On a scissor lift for a camera, each side of the lifted beam needs a guide for the arm that slides. Measure from the arms' rear pivot, where a shaft end is held by an M5 screw. A bronze slider of 10 mm diameter travels between 174 and 275 mm ahead, at the pivot's height. The beam offers M4 threads 292 and 115 mm ahead and 15 mm behind, all 6 mm up, and its underside overhangs the guide at 10 mm up. Other parts stand 298 mm ahead and 19 mm behind. Slider flange and washer leave room for a 3 mm thickness with 0.4 mm of play on each side. Folded, the beam comes down onto a rail 13 mm below the pivot. The slider pushes up with 35 N, and about 100 N in a jolt. Sewer air; 400 a year.

This is a flat strip with a long slot, so I laser-cut it from 3 mm stainless 304. The edges are then broken on a mill and the strip is polished, since the slider's flange and washer run along its faces.

It measures 316.8 x 23 mm. The slot is 10.3 mm high for the 10 mm slider, and its end centres lie 173 and 279 mm ahead of the pivot, just beyond the travel at both ends.

Only 4.85 mm of steel remains above the slot, and the front screws are 177 mm apart. On its own that strip would flex under the slider's push. Its upper edge therefore lies against the beam's underside, which takes the force directly. Below the slot there are 7.85 mm, and the lower edge, 13 mm under the pivot, comes to rest on the rail when the lift is folded. Three 4.5 mm holes and one of 5.2 mm take the screws.

The part in build123d (millimetres):

```python
"""Guide, drawn flat: x runs to the rear, y up, z through the thickness. The arms' rear pivot lies at x = 119, y = 0."""

from math import acos, atan2, cos, hypot, pi, sin
from build123d import *

Z = Vector(0, 0, 1)
CLEAR = {2: 2.4, 2.5: 2.9, 3: 3.4, 4: 4.5, 5: 5.5, 6: 6.6, 8: 9}
PLAY = 0.1
PIVOT_X = 119
RAIL_T = 3
SLIDER_D = 10
GUIDE_SLOT = (-160, -54)
BEAM_FRONT = -179
BEAM_LOW = 10
BLOCK_X = 138
GUIDE_LOW = -13
GUIDE_SCREWS, GUIDE_SCREW_Z = (-173, 4, 134), 6


def outline(*corners):
    """A polygon; a third number rounds that corner."""
    with BuildSketch() as sketch:
        with BuildLine():
            Polyline(*[c[:2] for c in corners], close=True)
        make_face()
        for c in corners:
            if len(c) > 2:
                fillet(sketch.vertices().sort_by_distance((c[0], c[1], 0))[0], c[2])
    face = sketch.sketch.face()
    return face if face.normal_at().Z > 0 else -face


def box(u0, u1, v0, v1, r=0):
    return outline(*[(u, v, r) if r else (u, v) for u, v in ((u0, v0), (u1, v0), (u1, v1), (u0, v1))])


def belt(a, ra, b, rb):
    """Two circles and the band between their tangents."""
    way, off = atan2(b[1] - a[1], b[0] - a[0]), acos((ra - rb) / hypot(b[0] - a[0], b[1] - a[1]))
    on = lambda c, r, t: (c[0] + r * cos(way + t), c[1] + r * sin(way + t))
    return Face(Wire([Edge.make_three_point_arc(on(a, ra, off), on(a, ra, pi), on(a, ra, -off)), Edge.make_line(on(a, ra, -off), on(b, rb, -off)),
                      Edge.make_three_point_arc(on(b, rb, -off), on(b, rb, 0), on(b, rb, off)), Edge.make_line(on(b, rb, off), on(a, ra, off))]))


def joined(*faces, less=()):
    with BuildSketch() as sketch:
        add(list(faces))
        if less:
            add(list(less), mode=Mode.SUBTRACT)
    return sketch.sketch


def along_z(sketch, z0, z1, mode=Mode.ADD):
    """Extrudes a sketch in (x, y)."""
    extrude(Plane.XY.offset(z0) * sketch, z1 - z0, dir=Z, mode=mode)


def facing(point, way, x_dir=None):
    return Location(Plane(point, x_dir=x_dir, z_dir=way))


def hole(spots, way, d, depth):
    with Locations(*[facing(p, way) for p in spots]):
        Cylinder(d / 2, depth, align=(Align.CENTER, Align.CENTER, Align.MIN), mode=Mode.SUBTRACT)


def slot(ends, height):
    return belt((ends[0], height), SLIDER_D / 2 + 0.15, (ends[1], height), SLIDER_D / 2 + 0.15)


with BuildPart() as guide:
    along_z(joined(box(BEAM_FRONT + PLAY, BLOCK_X - PLAY, GUIDE_LOW, BEAM_LOW, 1), less=[slot(GUIDE_SLOT, 0)]), 0, RAIL_T)
    hole([(x, GUIDE_SCREW_Z, 0) for x in GUIDE_SCREWS], Z, CLEAR[4], RAIL_T)
    hole([(PIVOT_X, 0, 0)], Z, 5.2, RAIL_T)

result = guide.part
```
